- Carries a swinging housing of about 600 g, which holds two 65 g tubes, on a laboratory bench.
- Datum: the level pivot axis, at mid-length.
- At each end a flanged plain bush, 10 mm across with a 4.5 mm barrel, is pressed in from inside. The two flange seats are 153.8 apart.
- A turning boss 16 across rubs on the outside of each support, 81.8 from the middle.
- The housing sweeps a radius of 57 about the axis and must turn right round. Its top is 54 above the axis.
- Room: 210 long, 75 wide; the housing's top at most 140 above the bench.
- Loads: 100 N down on the housing, and a 1 N push 51 above the axis that must not tip it. It stands on a slope of 10 degrees.
- Four stick-on rubber feet, 10 across and 1 thick.
- Wiped with 70% ethanol; 4 to 60 °C.
- 2,000 a year.

The housing has to turn above a floor and between two aligned holes, so the stand is a U. Injection moulding in ABS gives floor, arms and pivot seats in one shot. The mould parts in the middle and opens front to back, with 0.5 degrees of draft each way; two side cores form the holes.

The floor's top is 65.5 mm below the axis, 8.5 clear of the housing's sweep. With the feet, the housing's top comes to about 125 mm above the bench. The floor is 185 x 65 and 5 thick, which leaves room for feet 50 apart across the tilt. With all the weight at the axis, the stand tips only at about 19 degrees.

The arms are 4.5 thick. With the whole 100 N over one end, the lever of about 10 mm gives some 7 MPa where the arm is 40 wide, far below ABS's yield. Flat round pads, 4.9 from face to face, give flange and boss square seats on the drafted arm.

CAD program (CadQuery, mm):

```python
"""Stand."""

import math
import cadquery as cq

LENGTH = 150
STAND_L, STAND_W, STAND_DROP, BASE_T, ARM_T, STAND_EDGE_R = 185, 65, 70.5, 5, 4.5, 1.2
BEND_R, KINK_R, FLARE = 18, 3, 16.5
ARM_TOP, TIP_W, TIP_R, TIP_FALL = 12, 21, 5, 0.4
SHOULDER_W, SHOULDER_DROP, WAIST_W, WAIST_DROP, HIP_DROP, HIP_R = 32.5, 12, 28.5, 27.5, 58, 8
STAND_DRAFT = 0.5  # thins the wall from the middle toward both edges
BOSS_D = 16
PLAIN_D = 10
FLANGE_T = 1
END_PAD = 0.9
PAD = 0.2
FLANGE_X = LENGTH / 2 + END_PAD
PAD_X = FLANGE_X + FLANGE_T
ARM_X = PAD_X + PAD + ARM_T
BOSS_X = ARM_X + PAD


def arm_points(inset, base):
    """The bend and the kink of the right arm, each as start, middle and end of an arc, going up."""
    flare = math.radians(FLARE)
    r, arm = BEND_R - inset, ARM_X - inset
    x, y = STAND_L / 2 - BEND_R, base - STAND_DROP + r
    middle = (flare - math.pi / 2) / 2
    slope = (x + r * math.cos(flare), y + r * math.sin(flare))
    kink_r = KINK_R + inset
    kink_x = arm + kink_r
    kink_y = slope[1] + (slope[0] - arm) / math.tan(flare) + kink_r * math.tan(flare / 2)
    return [
        (x, y - r),
        (x + r * math.cos(middle), y + r * math.sin(middle)),
        slope,
        (kink_x - kink_r * math.cos(flare), kink_y - kink_r * math.sin(flare)),
        (kink_x - kink_r * math.cos(flare / 2), kink_y - kink_r * math.sin(flare / 2)),
        (arm, kink_y),
    ]


def trace(sketch, points):
    """Draws a line to the first arc, the arc, a line to the second arc and that arc."""
    a, b, c, d, e, f = points
    return sketch.lineTo(*a).threePointArc(b, c).lineTo(*d).threePointArc(e, f)


def make_stand():
    """The pivot's axis is x."""
    # the U, from the front: outside, then inside
    outside, inside = arm_points(0, 0), arm_points(ARM_T, BASE_T)
    profile = cq.Workplane("XZ").moveTo(-ARM_X, ARM_TOP + 1)
    profile = trace(profile, [(-x, y) for x, y in reversed(outside)])
    profile = trace(profile, outside)
    profile = profile.lineTo(ARM_X, ARM_TOP + 1).lineTo(ARM_X - ARM_T, ARM_TOP + 1)
    profile = trace(profile, inside[::-1])
    profile = trace(profile, [(-x, y) for x, y in inside])
    profile = profile.lineTo(-(ARM_X - ARM_T), ARM_TOP + 1).close()
    stand = profile.extrude(STAND_W / 2 + 1, taper=STAND_DRAFT)

    # the arms, from the end
    tip, shoulder, hip = (-TIP_W / 2, ARM_TOP - TIP_FALL), (-SHOULDER_W / 2, -SHOULDER_DROP), (-STAND_W / 2, -HIP_DROP)
    corners = [hip, (-STAND_W / 2, -STAND_DROP - 1), (1, -STAND_DROP - 1), (1, ARM_TOP), tip, shoulder]
    outline = cq.Sketch()
    for start, end in zip(corners, corners[1:]):
        outline = outline.segment(start, end)
    outline = outline.arc(shoulder, (-WAIST_W / 2, -WAIST_DROP), hip).assemble()
    for corner, r in ((tip, TIP_R), (shoulder, HIP_R), (hip, HIP_R)):
        outline = outline.vertices(cq.selectors.NearestToPointSelector((*corner, 0))).fillet(r).reset()
    stand = stand.intersect(cq.Workplane("YZ").placeSketch(outline).extrude(STAND_L, both=True))

    # the two long edges of the base; the fillets run on up the arms to their tops
    stand = (
        stand.edges()
        .filter(lambda e: e.Center().y < -STAND_W / 2 + 0.01 and e.Length() > STAND_W)
        .fillet(STAND_EDGE_R)
    )
    stand = stand.mirror("XZ", union=True)

    # flat pads on both sides of each arm
    pad = cq.Workplane("YZ", origin=(PAD_X, 0, 0)).circle(BOSS_D / 2).extrude(BOSS_X - PAD_X)
    bore = cq.Workplane("YZ").circle(PLAIN_D / 2).extrude(STAND_L / 2, both=True)
    return stand.union(pad).union(pad.mirror("YZ")).cut(bore)


result = make_stand()
```
